We need the base of a 165 g two-wheeled wedge robot, just one. Take the middle of the wheel axle as datum, x to the rear, z square to the base.

- Two servos lie on it at z −10, from x −10 to 30 and y −36 to 36. Rubber bands round servos and base hold them.
- A battery is taped on from x −47 to −14, y −25 to 19.
- A ramp 86 mm wide is glued on at the front. Its underside rises rearwards at 19° and crosses z −10 at x −65.9. The wedge's lip is at x −71.
- A rubber band 4.4 mm wide ties ramp to base. It passes under the base at x −32 to −27.6, runs up its sides at y ±35.3, and pulls forward.
- The tyres are 50.8 mm across, with inner faces at y ±42.5.

An opponent puts 1.5 N on the ramp. The base is bent most when he rests at the ramp's top edge, above x −47; the floor then pushes up at the lip with 1.14 N. Dry indoor use; keep it cheap.

Everything rests on one flat face, so a flat sheet will do. For a single cheap piece I cut 1 mm card on the laser.

The bending is greatest below the ramp's top edge, at x −47: 1.14 × 24 = 27 N mm. Even on the card's narrowest width, 51 mm, that would be only 27 / (51 × 1² / 6) = 3.2 MPa, which card bears easily.

The front edge is sanded to a 19° bevel that leaves 0.3 mm standing. That gives the ramp a glue face 2.15 mm deep over the full 86 mm.

The card keeps that width back to x −41.5, then narrows to 70.6 mm at x −33. The band lies in this waist, and the wider card in front stops it from creeping forward. Beside the tyres the card is at most 66.6 mm wide, which leaves 9 mm to each. A 51 mm tongue runs on under the servos to their rear face, where the bands can reach round it.

CAD program (CadQuery, mm):

```python
"""Chassis."""

from math import radians, sin, tan
import cadquery as cq

SERVO_L = 40
SERVO_W = 20
SERVO_FRONT = -10  # the front face, from the output's axis
SERVO_REAR = SERVO_FRONT + SERVO_L
CARD_T, CARD_Z, LIP_X, RAMP_ANGLE = 1, -SERVO_W / 2, -71, 19
CARD_UNDER = CARD_Z - CARD_T
LAND = 0.3
BEVEL_L = (CARD_T - LAND) / tan(radians(RAMP_ANGLE))
BASE_FRONT = LIP_X + (CARD_T - LAND) / sin(radians(RAMP_ANGLE)) + LAND / tan(radians(RAMP_ANGLE))
WEDGE_HALF, WAIST_HALF, DECK_HALF = 43, 35.3, 33.3
TONGUE_HALF = 25.5  # the card runs on under the servos
WEDGE_BAND_X = -32
BASE_EDGE = [(BASE_FRONT, WEDGE_HALF), (-41.5, WEDGE_HALF), (WEDGE_BAND_X - 1, WAIST_HALF), (-27.2, WAIST_HALF), (-26, DECK_HALF), (-17.5, DECK_HALF), (-14, TONGUE_HALF), (SERVO_REAR, TONGUE_HALF)]


def both_sides(edge):
    """A card's corners, from its one edge."""
    return [(x, -y) for x, y in edge] + edge[::-1]


card = (
    cq.Workplane("XY")
    .workplane(offset=CARD_Z)
    .polyline(both_sides(BASE_EDGE))
    .close()
    .extrude(-CARD_T)
)

# the bevel on which the ramp is glued
bevel = (
    cq.Workplane("XZ")
    .polyline([(BASE_FRONT, CARD_UNDER + LAND), (BASE_FRONT + BEVEL_L, CARD_Z), (BASE_FRONT, CARD_Z)])
    .close()
    .extrude(WEDGE_HALF, both=True)
)

result = card.cut(bevel)
```
